The pen of a drawing toy is raised by a small geared motor through a rack. Please design the pinion.

Measure from the motor's front face, along its shaft. The shaft is 5 mm across, with two flats 3 mm apart from 4 mm out to its end at 10 mm. The end has a 0.3 mm chamfer. The nylon rack is 6 mm wide and covers the same 4 to 10 mm. Its teeth have module 0.8 and a pressure angle of 20°, and their reference line runs 5.84 mm from the shaft's axis.

The motor turns at 45°/s with 19 N·mm, and gives up to 34 N·mm when slow. The lift needs about 2 N and must cover 4 mm in under a second. The pinion goes on by hand in a simple press, by someone who cannot see the flats. Each motor is stopped after its test with the flats square to the line through its two screw ears. The pinion is greased once. 100,000 a year.

The rack's line fixes the choice of teeth. With 14 the pitch radius is 5.6 mm and the profile shift +0.3, above the 0.18 that avoids undercut. Fifteen would need a negative shift and be undercut; 13 would need +0.8, which brings the teeth to a point.

At 5.6 mm the rack moves at 4.4 mm/s, so 4 mm takes 0.9 s. The push is 19 / 5.6 = 3.4 N before losses, against the 2 N needed. A stalled motor puts 6.1 N on a tooth, about 5 MPa at its root over the 6 mm face.

Acetal is moulded to shape and runs well on nylon. The bore is 0.1 mm tighter than the shaft on both flats and round, so it holds by its press fit. At the mouth two ramps, 1.3 mm deep, open the slot from 2.9 to 4.4 mm. They turn the pinion into line as it is pushed on, but only if it starts roughly in line. More than 53° out, the shaft's round sides bear on the ramps and nothing turns it; friction stops it somewhat sooner. Put on at random, many pinions would jam. The press must therefore hold the motor by its ears and carry a mark that shows how the slot must lie; the pinion is set to it by eye, within 20°.

The part in FreeCAD (millimetres):

```python
"""Lift pinion. z = 0 is its face toward the motor, 4 mm out from the motor's front face; z runs out along the shaft."""

from math import acos, cos, degrees, radians, sin, tan
import FreeCAD as App
import Part
from FreeCAD import Vector

SHAFT_D = 5
SHAFT_FLATS = 3
SHAFT_GRIP, FLATS_LEAD = 0.1, 1.3
MODULE, TEETH, SHIFT, BACKLASH, FACE_W, PRESSURE_ANGLE = 0.8, 14, 0.3, 0.16, 6, 20
PITCH_R = MODULE * TEETH / 2


def turned(*profile):
    """A body of revolution about z, from (radius, z) corners."""
    points = [Vector(r, 0, z) for r, z in profile]
    face = Part.Face(Part.makePolygon(points + points[:1]))
    return face.revolve(Vector(0, 0, 0), Vector(0, 0, 1), 360)


def flats_socket(mouth, end):
    """Grips a motor shaft's flats and round from mouth up to end; two ramps at the mouth turn a piece that starts roughly in line the rest of the way."""
    tight, wide, r = (SHAFT_FLATS - SHAFT_GRIP) / 2, SHAFT_D / 2 - 0.3, (SHAFT_D - SHAFT_GRIP) / 2
    profile = [(-wide, mouth), (wide, mouth), (tight, mouth + FLATS_LEAD), (tight, end), (-tight, end), (-tight, mouth + FLATS_LEAD)]
    points = [Vector(x, -SHAFT_D, z) for x, z in profile]
    flats = Part.Face(Part.makePolygon(points + points[:1])).extrude(Vector(0, 2 * SHAFT_D, 0))
    return flats.common(turned((0, mouth), (r + SHAFT_GRIP, mouth), (r, mouth + FLATS_LEAD / 2), (r, end), (0, end)))


def spline(points):
    """An edge through all the points."""
    curve = Part.BSplineCurve()
    curve.interpolate(points)
    return curve.toShape()


pressure = radians(PRESSURE_ANGLE)
base, tip, root = PITCH_R * cos(pressure), PITCH_R + MODULE * (1 + SHIFT), PITCH_R - MODULE * (1.25 - SHIFT)
involute = lambda r: degrees(tan(acos(base / r)) - acos(base / r))
half = 90 / TEETH + degrees((SHIFT * MODULE * tan(pressure) - BACKLASH / 4) / PITCH_R) + involute(PITCH_R)
polar = lambda r, angle: Vector(r * cos(radians(angle)), r * sin(radians(angle)), 0)
radii = [base + (tip - base) * k / 5 for k in range(6)]
grip = flats_socket(0, FACE_W)

edges = []
for tooth in range(TEETH):
    mid, pitch = tooth * 360 / TEETH, 360 / TEETH
    rise, fall = ([polar(r, mid + side * (half - involute(r))) for r in radii] for side in (-1, 1))
    edges += [
        Part.LineSegment(polar(root, mid - half - 0.8), rise[0]).toShape(),
        spline(rise),
        Part.Arc(rise[-1], polar(tip, mid), fall[-1]).toShape(),
        spline(fall[::-1]),
        Part.LineSegment(fall[0], polar(root, mid + half + 0.8)).toShape(),
        Part.Arc(polar(root, mid + half + 0.8), polar(root, mid + pitch / 2), polar(root, mid + pitch - half - 0.8)).toShape(),
    ]
pinion = Part.Face(Part.Wire(edges)).extrude(Vector(0, 0, FACE_W)).cut(grip)

result = pinion
Part.show(result)
```
